Design the liquid end of a solvent pump stage for 240 bar. A 9.5 mm ceramic plunger reciprocates in it at up to 140 strokes a minute. Make 1,200 a year.

The datum is the pump housing's face, on the plunger's axis, measured outward. The housing has a 32 mm bore, 8 mm deep, whose inner 4 mm hold a backing ring. It has M5 threads on a 29 mm square. The plunger's tip moves between 7.5 and 17.5 mm.

The plunger seal is 14.3 mm outside and 5 mm long, with a 2 mm backup ring behind it; both bear on the backing ring. Inlet and outlet check valves are bought, with M10 × 1 threads. Each squeezes an 8.8 mm flat gasket 12.5 mm below its mounting face. The inlet must be underneath and the outlet on top, to carry bubbles out.

It pumps organic solvents, and the seal is changed in the field.

Seal life depends on the plunger running true to the seal. So the spigot, seal seat and chamber are turned in one chucking, from 316 for the solvents.

The 31.95 mm spigot enters 4 mm and closes on the backing ring's half of the bore. The seat is 14.3 mm by 7 mm, for seal and backup ring together. Removing the head exposes both.

The chamber is 10 mm in diameter and ends 20 mm from the housing face. The plunger stops 2.5 mm short of that, which keeps the dead volume small.

Pressure over the seal's diameter pushes the head off with 24 × 161 = 3.9 kN, or just under 1 kN for each of four M5 screws. A 50 mm body, 30 mm long, holds their pattern.

The check valves enter from opposite sides at 15 mm. Their seats are milled flat for the gaskets, and 3 mm passages lead to the chamber. Between chamber and seat floor, hoop stress is about 33 MPa, or roughly 100 MPa at the cross holes.

The model, in build123d:

```python
"""Pump head. Z points outward from the housing's face along the plunger; in use Y is up, so the inlet is on the -Y side."""

from itertools import product as combinations
from build123d import *

UP = (0, 0, 1)
PITCH = {3: 0.5, 4: 0.7, 5: 0.8, 6: 1, 6.35: 0.907, 10: 1, 16: 1.5}  # 6.35 is 1/4-28 UNF; 10 and 16 are fine threads
CLEAR = {3: 3.4, 4: 4.5, 5: 5.5}
LEAD_IN = 0.5
SHEET = 2
PLUNGER_D = 9.5
SEAL_D = 14.3
SEAL_L = 5
SEAL_BACKUP_L = 2
SPIGOT_D = 32
SPIGOT_L = 4
HEAD_D = 50
HEAD_L = 30
HEAD_HOLES = 29
CHECK_Z = 15
CHECK_SEAT = 12.5


def pair(spacing, middle=0):
    return middle - spacing / 2, middle + spacing / 2


def seats(way, x, y, z):
    """Places for screws and fittings whose heads face that way: each combination of the coordinates."""
    rows = [v if isinstance(v, (tuple, list)) else (v,) for v in (x, y, z)]
    return [Location(Plane(point, z_dir=way)) for point in combinations(*rows)]


def sunk(places, depth):
    return [at * Pos(0, 0, -depth) for at in places]


def behind(places, grip):
    """The far side of a screwed joint, facing the other way."""
    return [at * Rot(180, 0, 0) for at in sunk(places, grip)]


def radial(r, z, angles):
    return [Rot(0, 0, a) * Pos(r, 0, z) * Rot(0, 90, 0) for a in angles]


HEAD_SCREWS = seats(UP, pair(HEAD_HOLES), pair(HEAD_HOLES), HEAD_L)
CHECKS = radial(HEAD_D / 2, CHECK_Z, (270, 90))


def rod(d, start, end, places=(Location(),), mode=Mode.ADD):
    with Locations(*sunk(places, -min(start, end))):
        Cylinder(d / 2, abs(end - start), align=(Align.CENTER, Align.CENTER, Align.MIN), mode=mode)


def turned(profile, mode=Mode.ADD):
    """Revolves (radius, z) corners about z."""
    with BuildSketch(Plane.XZ) as section:
        Polygon(*profile, align=None)
    revolve(section.sketch, Axis.Z, mode=mode)


def drill(places, d, depth=3 * SHEET):
    rod(d, -depth, 0, places, Mode.SUBTRACT)


def bore(places, d, depth):
    """A seat with a lead-in."""
    drill(places, d, depth)
    with Locations(*places):
        Cone(d / 2, d / 2 + LEAD_IN, LEAD_IN, align=(Align.CENTER, Align.CENTER, Align.MAX), mode=Mode.SUBTRACT)


def tap(places, d, depth):
    """A blind thread, drilled two pitches deeper."""
    drill(places, d, depth)
    drill(places, round((d - PITCH[d]) * 20) / 20, depth + 2 * PITCH[d])


r, spigot = HEAD_D / 2, SPIGOT_D / 2 - 0.025
with BuildPart() as head:
    turned([(0, -SPIGOT_L), (spigot - 0.5, -SPIGOT_L), (spigot, 0.5 - SPIGOT_L), (spigot, 0), (r, 0), (r, HEAD_L - 0.5), (r - 0.5, HEAD_L), (0, HEAD_L)])
    mouth = behind([Location()], SPIGOT_L)
    bore(mouth, SEAL_D, SEAL_L + SEAL_BACKUP_L)
    drill(mouth, PLUNGER_D + 0.5, 24)
    drill(HEAD_SCREWS, CLEAR[5], HEAD_L)
    tap(CHECKS, 10, CHECK_SEAT - 2 * PITCH[10])
    drill(CHECKS, 3, r)

result = head.part
```
